One short upright per exhibit, five a year, has to hold a bamboo strip level above a wooden base. The strip is 11 mm wide and 3 mm thick, runs along y, and ends flush with the upright's rear face.

Datum is the centre of the upright's lower end. The strip's top must be 44 mm above it. Below, the wooden seat is 2 mm deep, 33 mm along x and 10.8 mm along y, with 2.5 mm corner radii. Two countersunk M3 × 30 screws come up at x = ±9 through 23 mm of wood.

Above the strip lies a flat clamp plate, 28 × 10 × 3 mm, with 3.4 mm holes at x = ±9 for M3 × 10 screws. It must press on the strip before it meets anything else. The worst load is 2 N down on the strip's far end, 190 mm ahead, under which the exhibit still stays upright. The strip must come out again for service.

The load pries about the foot's chamfered front edge, 4.5 mm ahead of the two lower screws, with 2 × 185.5 = 371 N mm. It pulls them with 371 / 4.5 = 82 N together, which is little for M3 in aluminium 6061-T6.

Flat bar of 28 × 10 mm already has the right section: it matches the clamp plate, and its square corners fit between the seat's rounded ends. So it is only sawn, faced to 43 mm, and machined at both ends.

The top groove is 11.8 mm wide, which gives the strip 0.4 mm a side, and 2 mm deep. The strip's top then lies at 43 - 2 + 3 = 44 mm, 1 mm above the post, so the plate clamps wood and not metal. Each end has two M3 threads, 9 mm deep, at x = ±9. The lower screws use 7 mm of them and the upper ones 6 mm. Chamfers of 0.5 mm ease the post into its seat and the strip into its groove.

The part in CadQuery (millimetres):

```python
"""Post. Flat bar with two M3 holes in each end, and a groove on top from which the stick stands proud."""

import cadquery as cq

STICK_W = 11
PLAY, LEAD_IN = 0.4, 0.5  # a side, in every seat
POST_W = 28
POST_T = 10
POST_H = 43
POST_PITCH = 18
GROOVE_W, GROOVE_DEPTH = STICK_W + 2 * PLAY, 2
THREAD_D = 3
THREAD_DEPTH = 9
CORE_D = 2.5
CORE_DEPTH = 12
ON_FLOOR = (True, True, False)


def pair(pitch, y=0):
    return [(-pitch / 2, y), (pitch / 2, y)]


post = (
    cq.Workplane("XY")
    .box(POST_W, POST_T, POST_H, centered=ON_FLOOR)
    .faces("|Z")
    .edges()
    .chamfer(LEAD_IN)
    .faces(">Z")
    .workplane(origin=(0, 0, POST_H))
    .rect(GROOVE_W, POST_T)
    .cutBlind(-GROOVE_DEPTH)
)
post = post.edges("|Y").edges(">Z").edges(">>X[1] or >>X[-2]").chamfer(LEAD_IN)
for end in (">Z", "<Z"):
    post = (
        post.faces(end)
        .workplane(origin=(0, 0, 0))
        .pushPoints(pair(POST_PITCH))
        .cboreHole(CORE_D, THREAD_D, THREAD_DEPTH, CORE_DEPTH)
    )

result = post
```
